When nobody is driving the cart, its hand control lies across two hooks in the mouth of a sheet-steel bin, and people grab it from there many times a day. The control is 150 mm long, 50 wide and 46 high, and weighs 380 g. The hooks stand 110 mm apart on the inside of the bin's front wall, whose top edge is 15 mm above the control's underside. Fingers need 20 mm between wall and control. The wall is 1.5 mm steel, and the bin is coated after welding. 240 a year.

A flat blade on edge makes a hook without any bending, so I cut it from 3 mm DC01 sheet, which welds to the thin wall and takes the same coating.

The cradle is 54 mm wide at the bottom and starts 18 mm from the wall. With 2 mm of play on each side, the control then lies 20 mm behind the wall. Both sides rise 10 mm and lean outward by 2, so the control drops in easily and doesn't slide off. They end 5 mm below the wall's edge.

At the wall the blade is 45 mm deep, and its lower edge slopes up toward the tip. The long root spreads the load over the 1.5 mm sheet, which would give way long before the hook does.

Hands reach in right beside the blade many times a day, and sharp corners or cut edges would scratch them. So the four corners that stand clear of the wall (three on top, one under the tip) are rounded to 3 mm, and I have the cut edges broken by about 0.5 mm before welding and coating.

CAD program (CadQuery, mm):

```python
"""Pendant hook."""

import cadquery as cq

PENDANT_W = 50
PENDANT_GAP = 20
HOOK_T = 3
HOOK_LIP = 10
HOOK_PLAY = 2
HOOK_ROOT = 35
HOOK_R = 3  # on the corners that hands can touch

near, far = PENDANT_GAP - HOOK_PLAY, PENDANT_GAP + PENDANT_W + HOOK_PLAY
outline = [(0, -HOOK_ROOT), (far + HOOK_LIP, -HOOK_LIP), (far + HOOK_LIP, HOOK_LIP), (far + HOOK_PLAY, HOOK_LIP), (far, 0), (near, 0), (near - HOOK_PLAY, HOOK_LIP), (0, HOOK_LIP)]

# The cut edges are broken by about 0.5 before welding and coating, which isn't drawn
hook = (
    cq.Workplane("XY")
    .workplane(offset=-HOOK_T / 2)
    .polyline(outline)
    .close()
    .extrude(HOOK_T)
    # Four corners stand clear of the wall at x = 0 and of the cradle's floor at y = 0
    .edges("|Z")
    .filter(lambda e: e.Center().x > 1 and abs(e.Center().y) > 1)
    .fillet(HOOK_R)
)

result = hook
```
